- Holds the foot of the worm gearbox that raises a robot's load deck, and takes its torque reaction.
- Datum: middle of the output shaft, x forward, y left, z up; the shaft runs along y.
- Gearbox feet at z −84, on shims of 1 mm nominal. Four M6 screws from above at x ±42, y −32 and 62.
- Two upright steel webs flank it, with inner faces at y ±97.
- Torque about the shaft: 120 N m rated, 180 N m peak, in both directions.
- A cross shaft passes below; stay above z −138.
- The gearbox is fitted from above, when the underside can no longer be reached.

The peak torque pulls up on one pair of feet and pushes down on the other: 180 / 0.084 = 2,143 N per pair, across a 194 mm gap between the webs. That bends each side of the shelf with 59 N m.

A flat 5 mm plate, 132 mm long, has only 66 × 5² / 6 = 275 mm³ per side and would see 214 MPa, close to the 235 MPa yield of S235. I fold both ends down by 32 mm. One leg alone has 853 mm³, which brings the stress to 69 MPa without a thicker plate.

So the piece is a laser-cut S235 sheet with two bends, welded between the webs. Its top lies at z −85, which leaves the gearbox its shims. Nobody can hold a nut below, so the four holes are 8 mm pilots for M6 weld nuts.

The model, in CadQuery:

```python
"""Gearbox shelf; z = 0 is its top face, 85 mm below the middle of the output shaft."""

import cadquery as cq

SEAM = 0.1  # root gap of welds
WELD_HOLE = {6: 8, 8: 10.5, 10: 12.5}  # DIN 929: pilot holes for the collars
FRAME_T = 5
FRAME_BEND = 5
WEB_IN = 97
SHELF_L, SHELF_LEG = 132, 32
GEARBOX_Y = 15
GEARBOX_FEET = (84, 94)


def block(length, height, radius):
    """Block across the shelf, standing on the lower edges of its legs, with rounded top edges."""
    return (
        cq.Workplane("XY", origin=(0, 0, -SHELF_LEG))
        .box(length, 2 * (WEB_IN - SEAM), height, centered=(True, True, False))
        .edges("|Y and >Z")
        .fillet(radius)
    )


shelf = block(SHELF_L, SHELF_LEG, FRAME_BEND + FRAME_T).cut(
    block(SHELF_L - 2 * FRAME_T, SHELF_LEG - FRAME_T, FRAME_BEND)
)

result = (
    shelf.faces(">Z")
    .workplane(origin=(0, GEARBOX_Y, 0))
    .rarray(*GEARBOX_FEET, 2, 2)
    .hole(WELD_HOLE[6])
)
```
